- Bracket under the docking stage of a load port, one at each side; 800 a year.
- Datum: the corner where the stage's base plate meets the upright bulkhead. All screws lie in one upright plane.
- Base plate above: M5 screws come down 35, 125 and 215 mm before the bulkhead.
- Bulkhead behind: M6 screws come forward 24 and 119 mm below the base plate.
- An upright equipment plate in front, its back 241 mm before the bulkhead, is held at its top by one M5 screw, 84 mm below the base plate.
- Load: a 9 kg pod and an estimated 6 kg of slide stand 236 mm before the bulkhead. Half is 74 N, or 17 N m, for each bracket.
- Room beside the screws' plane: 7 mm inward, where a ball screw's support stands at one side, and 9 mm outward.
- The port is lifted into place, so weight counts.

Three plates meet at this bracket, and each is screwed into one of its edges. It therefore needs enough thickness for threads: 12 mm of 6061 leaves 3 mm of metal on either side of an M6. I mill it from plate and anodise it.

The depth follows the screws. It is 139 mm at the bulkhead, 20 below the lower screw, and tapers to 99 mm in front, 15 below the equipment plate's screw. The load is light for this shape: 17 N m over the 95 mm between the M6 screws is about 180 N.

So the middle can go. A window of 176 x 51 mm with 15 mm corners saves 0.28 kg. The rims around it, 28 mm above, 30 in front and 35 behind, still hold blind threads 13 and 14 mm deep.

All threads lie in the middle plane, so one part fits both sides.

CAD program (build123d, mm):

```python
"""Gusset. The screws' plane is x = 0; the corner under the base plate, at the bulkhead, lies at y = 236, z = -101. +y looks to the bulkhead, +z up."""

from build123d import *

def grid(us, vs):
    return [(u, v) for u in us for v in vs]


def pair(half, middle=0):
    return (middle - half, middle + half)


def row(count, pitch, middle=0):
    return [middle + pitch * (k - (count - 1) / 2) for k in range(count)]


PITCH = {2: 0.4, 3: 0.5, 4: 0.7, 5: 0.8, 6: 1, 8: 1.25, 10: 1.5}
SHEET = 1.2  # covers
CHASSIS = 2  # tray and equipment plate
LOAD_HEIGHT, FLOOR_GAP = 900, 37  # SEMI E15.1: the pins' feet over the room's floor; the frame's lower edge over that floor
LOAD_Z = LOAD_HEIGHT - FLOOR_GAP
DOCK_STROKE = 70
POD_FACE = 166
BULKHEAD_T = 15
FACE_Y = -BULKHEAD_T
STAGE_Y = FACE_Y - POD_FACE - DOCK_STROKE
STAGE_BACK = FACE_Y - STAGE_Y
DECK_Z = SHEET - 21
HOOD_PILLAR = 65
BASE_Z = DECK_Z - SHEET - HOOD_PILLAR
BASE_T = 15
BASE_UNDER = BASE_Z - BASE_T
GUSSET_T, GUSSET_X, GUSSET_ROOT, GUSSET_TIP = 12, 172, 139, 99
GUSSET_BACK_Z, GUSSET_TOP_Y = (-220, -125), row(3, 90, 111)
BAY_Y = -258
BAY_BACK = BAY_Y + CHASSIS
BAY_TOP_SCREWS = grid(pair(GUSSET_X), [678])
HANG = (Align.CENTER, Align.CENTER, Align.MAX)
TURNS = {"+X": (0, 90, 0), "-X": (0, -90, 0), "+Y": (-90, 0, 0), "-Y": (90, 0, 0), "+Z": (0, 0, 0), "-Z": (180, 0, 0)}


def at(way, level, point=(0, 0), turn=0):
    """A place on the face that looks that way and lies at that level; its z points out of the face."""
    xyz = list(point)
    xyz.insert("XYZ".index(way[1]), level)
    return Pos(*xyz) * Rot(*TURNS[way]) * Rot(0, 0, turn)


def on(way, level, points, turn=0):
    return [at(way, level, point, turn) for point in points]


def outline(points):
    """A closed outline through (u, v) or (u, v, corner radius)."""
    with BuildSketch() as sketch:
        Polygon(*[p[:2] for p in points], align=None)
        for u, v, radius in (p for p in points if len(p) == 3):
            fillet(sketch.vertices().sort_by_distance((u, v, 0))[0], radius)
    return sketch.sketch


def span(us, vs, radius=0):
    corners = [(us[0], vs[0]), (us[1], vs[0]), (us[1], vs[1]), (us[0], vs[1])]
    return outline([(*p, radius) for p in corners] if radius else corners)


def drill(places, d, depth):
    with Locations(*places):
        Cylinder(d / 2, depth, align=HANG, mode=Mode.SUBTRACT)


def tap(places, m, depth):
    """Blind tapped holes; the core hole runs three pitches deeper."""
    drill(places, m, depth)
    drill(places, m - PITCH[m], depth + 3 * PITCH[m])


tip = BAY_BACK - STAGE_Y
with BuildPart() as gusset:
    with BuildSketch(Plane.YZ):
        add(outline([(tip, BASE_UNDER), (tip, BASE_UNDER - GUSSET_TIP), (STAGE_BACK, BASE_UNDER - GUSSET_ROOT), (STAGE_BACK, BASE_UNDER)]))
        add(span((tip + 30, STAGE_BACK - 35), (BASE_UNDER - GUSSET_TIP + 20, BASE_UNDER - 28), 15), mode=Mode.SUBTRACT)
    extrude(amount=GUSSET_T / 2, both=True)
    tap(on("+Y", STAGE_BACK, grid([0], GUSSET_BACK_Z)), 6, 14)
    tap(on("+Z", BASE_UNDER, grid([0], GUSSET_TOP_Y)), 5, 13)
    tap([at("-Y", tip, (0, BAY_TOP_SCREWS[0][1] - LOAD_Z))], 5, 13)

result = gusset.part
```
